The robot's head is a ball of 178 mm radius, made of a front and a rear shell, both ABS and 3 mm thick. They meet in one plane through the centre with a 0.8 mm gap. We need pieces that keep the edges flush, two at the top and two at the bottom: 600 a year.

At the top, the piece is fixed to the front shell, and an M4 × 12 screw with a 0.8 mm washer comes radially through the rear shell, 4.5 degrees behind the seam. At the bottom, it is fixed to the rear shell and only laps behind the front one. Make one part for both.

The rear shell comes off for service, so the thread must last. A visitor may push one edge with 40 N. Inside the ball there is at least 20 mm of room here.

Flush edges need a piece that lies against both shells at once. Its outer face is an arc of 174.85 mm radius, the shells' inside less 0.15 mm for glue. It spans 8 degrees, about 24 mm, to each side of the seam: enough to bond one half and to hold a screw in the other.

I mill it from 12 mm ABS plate, which bonds to the shells, and drill a radial 5 mm hole for a melted-in brass M4 insert. A laser would melt and char ABS this thick, and the fumes contain hydrogen cyanide. Brass stands repeated service where a thread in ABS would wear. The hole sits 4.5 degrees off the seam, or 13.7 mm.

The lug is 10 mm deep in the middle, more than the 8 mm insert. With 40 N at the screw, the seam section carries 548 N mm on 200 mm³, under 3 MPa.

The bottom pair is the same piece with its hole unused.

The model, in CadQuery:

```python
"""Head lug."""

import math
import cadquery as cq

WALL = 3  # formed ABS covers
LUG_T = 12  # ABS plate for the lugs that lap the covers' seams
BOND = 0.15  # glue line
BALL_R = 178
HEAD_LUG = (8, 10)
HEAD_LUG_SCREW = 4.5


def sin(degrees):
    return math.sin(math.radians(degrees))


def cos(degrees):
    return math.cos(math.radians(degrees))


def polar(r, degrees, centre=(0, 0)):
    return (centre[0] + r * cos(degrees), centre[1] + r * sin(degrees))


INSERT_HOLE = (5, 11)  # for the body of an M4 insert, whose knurl stands over it and is melted in
HEAD_LUG_R = BALL_R - WALL - BOND


def lug_seat(r, z=0):
    """A place on the axis of a head lug's screw, r from the middle of the ball, with z outward."""
    return cq.Plane(
        origin=(*polar(r, HEAD_LUG_SCREW), z),
        xDir=(0, 0, 1),
        normal=(*polar(1, HEAD_LUG_SCREW), 0),
    )


half, depth = HEAD_LUG
half_width = HEAD_LUG_R * sin(half)

lug = (
    cq.Workplane("XY")
    .moveTo(*polar(HEAD_LUG_R, -half))
    .threePointArc((HEAD_LUG_R, 0), polar(HEAD_LUG_R, half))
    .lineTo(HEAD_LUG_R - depth, half_width)
    .lineTo(HEAD_LUG_R - depth, -half_width)
    .close()
    .extrude(LUG_T)
)
screw_hole = (
    cq.Workplane(lug_seat(HEAD_LUG_R, LUG_T / 2))
    .circle(INSERT_HOLE[0] / 2)
    .extrude(1.5 * depth, both=True)
)

result = lug.cut(screw_hole)
```
